Three small air valves stand on the floor of a rehabilitation glove's pump unit, and one part must hold them all down. Datum: the axis of the only screw, in mm.

- Screw: 2.9 thread, head 5.5, into a plastic post 6 across. The post's top is 1.4 above the valves.
- Two valves, 13 wide and 20 long, centred at (−10, 0) and (10, 0).
- A third valve, 15 × 11, centred at (−0.75, −19.6).
- A foam pad, 10 × 8 × 2, lies on each valve at (−10, 0), (10, 0) and (0, −19.6). It is stuck to this part and squeezed to 1.4; allow 5 N a pad.
- Free width beside the screw: 18 to each side, between pump and battery.
- Low fences on the floor already stop the valves from sliding.
- Dry indoor air, slight vibration. 20,000 a year.

One screw and three valves in a triangle lead to a T. The crossbar, 33 × 8 mm, covers the two valves beside the screw. An arm 10 mm wide runs 23.6 mm out and ends level with the edge of the third pad.

The arm is a cantilever, so stiffness decides the material. In 1.5 mm galvanised steel, 5 N on the far pad gives 5 × 15.6 = 78 N mm where the arm meets the crossbar. Over 10 × 1.5² / 6 = 3.75 mm³ that is 21 MPa, and the arm bends by about 0.01 mm. The foam therefore keeps its squeeze.

The off-centre pad also tries to tip the bar over the far edge of its post, 3 mm behind the screw. With the other two pads' 10 N of lift, the screw must hold (5 × 22.6 + 10 × 3) / 3 = 48 N.

The part stays flat, so a compound die pierces and blanks it from strip in one stroke. The hole is 3.2 mm for the 2.9 mm screw. All corners, the inner ones included, are rounded to 2 mm, which spares fingers and nearby tubes.

The part in build123d (millimetres):

```python
"""Valve bar. Its origin is the screw's axis, on the underside; the valves' places below are measured from the pump unit's middle."""

from collections import namedtuple
from build123d import *

UNIT_W = 86
PLAY = 0.15
Screw = namedtuple("Screw", "d length head head_h pilot clear boss")
LARGE = Screw(2.9, 9.5, 5.5, 2.4, 2.3, 3.2, 6)
VALVE_X = (-9.5, 10.5)
VALVE_Y = -2
STUB_L = 6
TEE_Y = -4
TEE_REACH = 8.5
BAR, BAR_CORNER, VALVE_PAD = (33, 8, 1.5), 2, (10, 8, 2)
FLANGE_T = 1.6
SOCKET_DEPTH = 11.5
SNOUT_L = 5.5
BAR_SCREW = (sum(VALVE_X) / 2, VALVE_Y)


def bar_outline():
    """A T: across the two valves beside the screw, with an arm over the third."""
    (length, width, _), arm = BAR, VALVE_Y - VALVE_PADS[2][1] + BAR[1] / 2
    half = [(VALVE_PAD[0] / 2, -arm), (VALVE_PAD[0] / 2, -width / 2), (length / 2, -width / 2), (length / 2, width / 2)]
    return half + [(-x, y) for x, y in half[::-1]]


MOUTH_Y = -UNIT_W / 2 - PLAY - FLANGE_T - SNOUT_L
SOCKET_END = SOCKET_DEPTH + 1.6
RELIEF_STEP = (MOUTH_Y + SOCKET_END + 0.5 - TEE_REACH + STUB_L - TEE_Y) / 2  # from a tee in the air tubes halfway to the glove's hose socket; the third valve lies level with that point
VENT_Y = TEE_Y + RELIEF_STEP
VALVE_PADS = [*((x, VALVE_Y) for x in VALVE_X), (BAR_SCREW[0], VENT_Y)]

with BuildPart() as part:
    with BuildSketch() as plan:
        Polygon(*bar_outline(), align=None)
        fillet(plan.vertices(), BAR_CORNER)
        Circle(LARGE.clear / 2, mode=Mode.SUBTRACT)
    extrude(amount=BAR[2])

result = part.part
```
